Needed: the forearm of a small robot, 80 a year. It turns on a roll drive and holds the wrist in a fork.

Datum: roll axis; f counts forward from the elbow axis, x to the right as seen from the front, z up.

- Roll drive: output face at f = 112, 31 mm across, six M4 threads on a 23 mm circle. Nine lines enter under it at 29.5 mm radius.
- Wrist axis: crosswise at f = 302. The wrist is 54 mm wide and sweeps just under 65 mm radius. A 37 mm boss on it reaches x = -32.
- Right: reducer seat at x = 38, 48 mm body, 62 mm flange, six M3 on a 55 mm circle. Left: 25 mm hub, four M3 on a 33 mm circle, seat at x = -42.
- Motor: 40 mm square, 85 mm long, crosswise at f = 200, on a 62 x 52 mm plate at x = 34, held by four M3 at f = 184 and 216, z = ±26.
- On top: four M10 x 1 air unions and an M16 socket.
- Held by M3 screws: a comb for the lines on the root's face, at x = ±29, z = -10; a plug holder on the left, at f = 246, z = ±13.5; a cover on each side, at f = 163, z = 0 and f = 258, z = ±26.
- Loads: 70 N·m bending at the root, 23 N·m torsion.

A motor inside, lines through the root and an open fork make this a hollow casting. It is A356, cast on its side round two cores, then milled in five set-ups.

The six M4 screws to the roll drive can only be driven from the front. Their heads reach 30 mm across, so a 33 mm bore runs back from the fork to an 8 mm wall. The root boss round it is 43 mm outside. As a ring of 43 / 33 mm it carries 70 N·m at about 14 MPa.

The cheeks stand at x = ±29, 2 mm clear of the wrist on each side, and are 13 mm thick. The left one is relieved for the boss. The fork's floor lies at f = 236, 66 mm from the wrist axis, which just clears the sweep.

The motor is longer than the body between the cheeks, so windows on both sides let it in and let its end stand out. A flat milled on top at z = 42 seats the unions and the socket.

CAD program (FreeCAD, mm):

```python
"""Forearm; the brief's f runs along -y."""

import math
import FreeCAD as App
import Part
from FreeCAD import Vector

X, Y, Z = Vector(1, 0, 0), Vector(0, 1, 0), Vector(0, 0, 1)


def ring(pcd, count, start=0):
    """Spots on a bolt circle."""
    turns = [math.radians(start + 360 * k / count) for k in range(count)]
    return [(pcd / 2 * math.cos(a), pcd / 2 * math.sin(a)) for a in turns]


def corners(a, b):
    """The four corners of an a x b rectangle."""
    return [(u * a / 2, v * b / 2) for u in (-1, 1) for v in (-1, 1)]


def field(columns, rows, across, down):
    """Spots in columns and rows about their middle."""
    return [((i - (columns - 1) / 2) * across, (j - (rows - 1) / 2) * down) for j in range(rows) for i in range(columns)]


def moved(spots, u, v):
    return [(a + u, b + v) for a, b in spots]


def on_x(x, spots=((0, 0),)):
    return [Vector(x, u, v) for u, v in spots]


def on_y(y, spots=((0, 0),)):
    return [Vector(u, y, v) for u, v in spots]


def on_z(z, spots=((0, 0),)):
    return [Vector(u, v, z) for u, v in spots]


PITCH = {3: 0.5, 4: 0.7, 5: 0.8, 6: 1, 8: 1.25, 10: 1.5, 12: 1, 16: 1.5, 25: 1.5}  # M12, M16 and M25 are the connectors' fine threads
CLEAR = {3: 3.4, 4: 4.5, 5: 5.5, 6: 6.6, 8: 9, 10: 11}
DRILL_POINT, RUN_OUT, LEAD = 140, 2.5, 0.5  # RUN_OUT: pitches drilled past a blind thread
FOREARM = 302
MARK = (2, 1.5)  # width and depth of the two grooves that line up when an axis stands at zero
R14 = dict(out=31, out_z=28, out_pcd=23, out_screw=4, out_screws=6)
R14_FLAT = dict(flange=62, thick=5, body=48, out_z=17.5, pcd=55, screw=3, screws=6)
SPIGOT = 2  # how deep an output sits in its link
WRIST_HUB = dict(d=25, pcd=33, screw=3)
WRIST_BELT = dict(centres=102)
ROOT_COMB_SCREWS = [(-29, -10), (29, -10)]
WRIST_PLUGS_F = 246
WRIST_PLUG_SCREWS = field(1, 2, 0, 27)
WRIST_PLATE = dict(size=(62, 52), slots=corners(52, 32), screw=3)
SEAT_4 = 84
FOREARM_ROWS = [(128, 47, 47, 2), (136, 47, 47, 2), (152, 47, 53, 2.7), (178, 46, 58, 3.8), (240, 44, 58, 4), (296, 42, 58, 4), (344, 42, 58, 4)]
FORK_R, FOREARM_ROOT, CHEEK_X, FORK_X, FORK_F, COVER_F = 42, 134, 42, 29, 236, 152
ROOT_BOSS, ROOT_SEAT, ROOT_ACCESS, ROOT_SLOT = 43, 120, 33, (31, 15, 100)
MOTOR_ROOM, MOTOR_5_X = (-35, 27, 142, 230, 34), 34  # x, f and half height
FOREARM_WINDOWS = [(X, (52, 43, 5)), (-X, (54, 52, 8))]  # length, height and corner
MOTOR_5_F = FOREARM - WRIST_BELT["centres"]
FOREARM_COVER_SCREWS = [(-163, 0), (-258, -26), (-258, 26)]
USER_PAD, USER_PAD_F, USER_PAD_SIZE, USER_SOCKET, USER_AIR = 42, 186, (72, 58), (24.5, -MOTOR_5_F), moved(field(4, 1, 14, 0), 0, -167)
WRIST_UNION = (10, 14, 12.5, 10)  # M10 x 1, its length, and the diameter and height of its head
CHEEK_RELIEF = (42, 5)
OUTPUT_5_X = 25.5


def bore(points, way, d, depth, lead=0):
    """Flat-bottomed bores in a face that looks along way."""
    tools = []
    for p in points:
        tools.append(Part.makeCylinder(d / 2, depth - lead, p - way * depth, way))
        if lead:
            tools.append(Part.makeCone(d / 2, d / 2 + lead, lead, p - way * lead, way))
    return tools


def drill_tip(d):
    return d / 2 / math.tan(math.radians(DRILL_POINT / 2))


def tapped(points, way, size, depth):
    """Blind threads, with the tap drill's run-out and point."""
    core = size - PITCH[size]
    floor = depth + RUN_OUT * PITCH[size]
    tip = drill_tip(core)
    tools = []
    for p in points:
        tools.append(Part.makeCylinder(size / 2, depth, p - way * depth, way))
        tools.append(Part.makeCylinder(core / 2, floor - depth, p - way * floor, way))
        tools.append(Part.makeCone(0, core / 2, tip, p - way * (floor + tip), way))
    return tools


def slab(point, way, size, radius, height):
    """A rounded rectangle about the point, extruded along way; its first size lies along y if way is along x, else along x."""
    along = Y if abs(way.x) > 0.5 else X
    box = Part.makeBox(size[0], size[1], height, Vector(-size[0] / 2, -size[1] / 2, 0))
    box = box.makeFillet(radius, [e for e in box.Edges if e.BoundBox.ZLength > height / 2])
    box.Placement = App.Placement(Vector(point), App.Rotation(along, way.cross(along), way, "ZXY"))
    return box


def pocket(point, way, size, radius, depth, above=0):
    return slab(Vector(point) - way * depth, way, size, radius, depth + above)


def arc_slot(y, radius, width, angle, depth):
    """A curved slot about the y axis in a face that looks along y, whose middle lies toward -z."""
    def spot(r, degrees):
        a = math.radians(degrees)
        return Vector(r * math.sin(a), y, -r * math.cos(a))

    half, a = angle / 2, math.radians(angle / 2)
    inner, outer = radius - width / 2, radius + width / 2
    end = spot(radius, half) + Vector(math.cos(a), 0, math.sin(a)) * (width / 2)
    start = Vector(-end.x, end.y, end.z)
    outline = Part.Wire([
        Part.Arc(spot(outer, -half), spot(outer, 0), spot(outer, half)).toShape(),
        Part.Arc(spot(outer, half), end, spot(inner, half)).toShape(),
        Part.Arc(spot(inner, half), spot(inner, 0), spot(inner, -half)).toShape(),
        Part.Arc(spot(inner, -half), start, spot(outer, -half)).toShape()])
    return Part.Face(outline).extrude(Vector(0, -depth, 0))


def zero_mark(start, end, way):
    """A short groove in a face that looks along way."""
    a, b = Vector(start) + way * 2, Vector(end) + way * 2
    along = (b - a).normalize() * (MARK[0] / 2)
    side = way.cross(along)
    outline = Part.Wire([
        Part.LineSegment(a - side, b - side).toShape(),
        Part.Arc(b - side, b + along, b + side).toShape(),
        Part.LineSegment(b + side, a + side).toShape(),
        Part.Arc(a + side, a - along, a - side).toShape()])
    return Part.Face(outline).extrude(way * (-MARK[1] - 2))


def spline(points, start, end):
    """A cubic spline through the points at parameters 0, 1, 2..., with the given end derivatives."""
    last = len(points) - 1
    c, d = [0], [start]
    for i in range(1, last):
        c.append(1 / (4 - c[-1]))
        d.append(((points[i + 1] - points[i - 1]) * 3 - d[-1]) * c[-1])
    ways = [end]
    for i in range(last - 1, -1, -1):
        ways.append(d[i] - ways[-1] * c[i])
    ways = ways[::-1]
    poles = [points[0], points[0] + start * (1 / 3)]
    for i in range(1, last):
        poles.append(points[i] * 2 - points[i + 1] + (ways[i] * 2 + ways[i + 1]) * (1 / 3))
    poles += [points[-1] - end * (1 / 3), points[-1]]
    curve = Part.BSplineCurve()
    curve.buildFromPolesMultsKnots(poles, [4] + [1] * (last - 1) + [4], [float(k) for k in range(last + 1)], False, 3)
    return curve.toShape()


def section_at(f, y0, y1, z0, z1, n, slope):
    """The outline across the arm at f, from y0 to y1 in height and z0 to z1 in width. n: 2 an ellipse, 4 nearly square. Both halves lean in from x = 0 by slope, the draft."""
    y, half, edges = (y0 + y1) / 2, (y1 - y0) / 2, []
    for high in (z1, z0):
        lean = min(slope * abs(high), 0.6 * half)
        turns = [k * math.pi / 400 for k in range(401)]
        rise = [abs(math.sin(t)) ** (2 / n) if 0 < k < 400 else 0 for k, t in enumerate(turns)]
        fine = [Vector(-high * r, -f, y + (half - lean * r) * math.copysign(abs(math.cos(t)) ** (2 / n), math.cos(t))) for t, r in zip(turns, rise)]
        run = [0]
        for a, b in zip(fine, fine[1:]):
            run.append(run[-1] + (b - a).Length)
        points = [fine[0]]
        for k in range(1, 12):
            s = run[-1] * k / 12
            i = sum(1 for length in run if length <= s) - 1
            points.append(fine[i] + (fine[i + 1] - fine[i]) * ((s - run[i]) / (run[i + 1] - run[i])))
        points.append(fine[-1])
        ways = [Vector(-way * high, 0, -lean).normalize() * (run[-1] / 12) for way in (1, -1)]
        edges.append(spline(points, *ways))
    return Part.Wire(edges)


def rounded(row, depth):
    """Rows that close an end over depth, as a barrel."""
    x, y0, y1, z0, z1, n = row
    y, out = (y0 + y1) / 2, []
    for f in (0.15, 0.22, 0.3, 0.4, 0.5, 0.6, 0.7, 0.8, 0.87, 0.93, 0.97, 0.99, 1):
        fz = 1 - (1 - f) ** 4 * 0.6
        out.append((x + depth * (1 - math.sqrt(1 - f * f)), y + (y0 - y) * f, y + (y1 - y) * f, z0 * fz, z1 * fz, n))
    return out


def even(rows, count=36):
    """Rows at even steps, on curves that pass through the given ones and never overshoot them."""
    steps = [math.hypot(b[0] - a[0], max(abs(v - u) for u, v in zip(a[1:5], b[1:5]))) for a, b in zip(rows, rows[1:])]
    rates = [[(v - u) / h for u, v in zip(a, b)] for a, b, h in zip(rows, rows[1:], steps)]
    slopes = [rates[0], *([2 * p * q / (p + q) if p * q > 0 else 0 for p, q in zip(a, b)] for a, b in zip(rates, rates[1:])), rates[-1]]
    out = []
    for i in range(count):
        s, k = i * sum(steps) / (count - 1), 0
        while k < len(steps) - 1 and s > steps[k]:
            s, k = s - steps[k], k + 1
        t, h = s / steps[k], steps[k]
        out.append([(1 + 2 * t) * (1 - t) ** 2 * a + t * (1 - t) ** 2 * h * p + t * t * (3 - 2 * t) * b + t * t * (t - 1) * h * q for a, b, p, q in zip(rows[k], rows[k + 1], slopes[k], slopes[k + 1])])
    return out


def flowing(rows, end):
    """A smooth solid that runs forward through rows of (f, bottom, top, half width, fullness), drafted from x = 0."""
    rows = [(f, low, high, -half, half, n) for f, low, high, half, n in rows]
    rows = even(rows[:-1] + rounded(rows[-1], -end)[::-1])
    near = [(rows[max(k - 1, 0)], rows[min(k + 1, len(rows) - 1)]) for k in range(len(rows))]
    steep = [min(math.hypot(1, max(abs(b[1] - a[1]), abs(b[2] - a[2])) / (b[0] - a[0])), 4) for a, b in near]
    sections = [section_at(*r, math.tan(math.radians(1.5)) * s) for r, s in zip(rows, steep)]
    return Part.makeLoft(sections, True, False, False, 8)


def flange_spots(r):
    return ring(r["pcd"], r["screws"])


def output_spots(r):
    return ring(r["out_pcd"], r["out_screws"])


def hub_spots(h):
    return ring(h["pcd"], 4, 45)


OUTPUT_4 = SEAT_4 + R14["out_z"]
SEAT_5 = OUTPUT_5_X + R14_FLAT["out_z"] - R14_FLAT["thick"]
WRIST_AXIS = [(-FOREARM, 0)]
MARKS = {  # the zero marks by axis: the groove's ends, and the way its face looks
    4: ((0, -FOREARM_ROOT, 42), (0, -FOREARM_ROOT, 50), Y),
    5: ((FORK_X - 2, -FOREARM, FORK_R - 2), (FORK_X + 6, -FOREARM, FORK_R - 2), Z)}


def between(f0, f1):
    """All that lies from f0 to f1."""
    return Part.makeBox(140, f1 - f0, 300, Vector(-70, -f1, -100))


def forearm_skin():
    return flowing([(f, -h, h, w, n) for f, h, w, n in FOREARM_ROWS], FORK_R)


def forearm_outside():
    arm = forearm_skin().common(between(FOREARM_ROOT, 360))
    for x in (CHEEK_X, -70):
        arm = arm.cut(Part.makeBox(70 - CHEEK_X, 360 - COVER_F, 120, Vector(x, -360, -60)))
    end = OUTPUT_4 - SPIGOT
    boss = Part.makeCylinder(ROOT_BOSS / 2, FOREARM_ROOT + 2 - end, Vector(0, -end, 0), -Y)
    return arm.fuse(boss).removeSplitter()


def forearm_room():
    """The cored room of the motor, its windows, and the gap of the fork, with the way in for the wrist's boss."""
    x0, x1, f0, f1, half = MOTOR_ROOM
    room = slab(((x0 + x1) / 2, -f0, 0), -Y, (x1 - x0, 2 * half), 12, f1 - f0)
    room = room.makeFillet(3, [e for e in room.Edges if e.BoundBox.YLength < 1])
    tools = [room]
    for way, size in FOREARM_WINDOWS:
        tools.append(slab((0, -MOTOR_5_F, 0), way, size, size[2], CHEEK_X))
    tools.append(slab((0, -FORK_F - 60, -55), Z, (2 * FORK_X, 120), 5, 110))
    tools.append(slab((0, -FOREARM - 20, 0), -X, (CHEEK_RELIEF[0] + 40, CHEEK_RELIEF[0]), CHEEK_RELIEF[0] / 2 - 1, FORK_X + CHEEK_RELIEF[1]))
    return tools


def motor_5_screws():
    return [(v - MOTOR_5_F, u) for u, v in WRIST_PLATE["slots"]]


def make_forearm():
    r, h, wall = R14_FLAT, WRIST_HUB, CHEEK_X - FORK_X
    arm = forearm_outside()
    for tool in forearm_room():
        arm = arm.cut(tool)
    cuts = [
        bore(on_y(SPIGOT - OUTPUT_4), Y, R14["out"], SPIGOT, lead=LEAD),
        bore(on_y(-FORK_F), -Y, ROOT_ACCESS, FORK_F - ROOT_SEAT),
        bore(on_y(-OUTPUT_4, output_spots(R14)), Y, CLEAR[R14["out_screw"]], ROOT_SEAT - OUTPUT_4),
        [arc_slot(-FOREARM_ROOT, *ROOT_SLOT, 14)],
        bore(on_x(CHEEK_X, WRIST_AXIS), X, r["flange"] + 1, CHEEK_X - SEAT_5),
        bore(on_x(SEAT_5, WRIST_AXIS), X, r["body"], SEAT_5 - FORK_X, lead=LEAD),
        bore(on_x(SEAT_5, moved(flange_spots(r), -FOREARM, 0)), X, r["screw"], SEAT_5 - FORK_X),
        [pocket((CHEEK_X, -MOTOR_5_F, 0), X, (WRIST_PLATE["size"][1] + 6, WRIST_PLATE["size"][0] + 3), 7, CHEEK_X - MOTOR_5_X)],
        bore(on_x(MOTOR_5_X, motor_5_screws()), X, WRIST_PLATE["screw"], 12),
        bore(on_x(-CHEEK_X, WRIST_AXIS), -X, h["d"], wall, lead=LEAD),
        bore(on_x(-CHEEK_X, moved(hub_spots(h), -FOREARM, 0)), -X, h["screw"], wall),
        tapped(on_x(-CHEEK_X, moved(WRIST_PLUG_SCREWS, -WRIST_PLUGS_F, 0)), -X, 3, 7),
        tapped(on_y(-FOREARM_ROOT, ROOT_COMB_SCREWS), Y, 3, 7),
        tapped(on_x(CHEEK_X, FOREARM_COVER_SCREWS), X, 3, 7),
        tapped(on_x(-CHEEK_X, FOREARM_COVER_SCREWS[1:]), -X, 3, 7),
        bore(on_x(-CHEEK_X, FOREARM_COVER_SCREWS[:1]), -X, 3, 8),
        [pocket((0, -USER_PAD_F, USER_PAD), Z, USER_PAD_SIZE, 8, 0, above=8)],
        bore(on_z(USER_PAD, USER_AIR), Z, WRIST_UNION[0], WRIST_UNION[1] + 4),
        bore(on_z(USER_PAD, [USER_SOCKET]), Z, 16, USER_PAD / 2 + 2),
        [zero_mark(*mark) for mark in MARKS.values()],
    ]
    for tools in cuts:
        arm = arm.cut(tools)
    return arm.removeSplitter()


result = make_forearm()
Part.show(result)
```
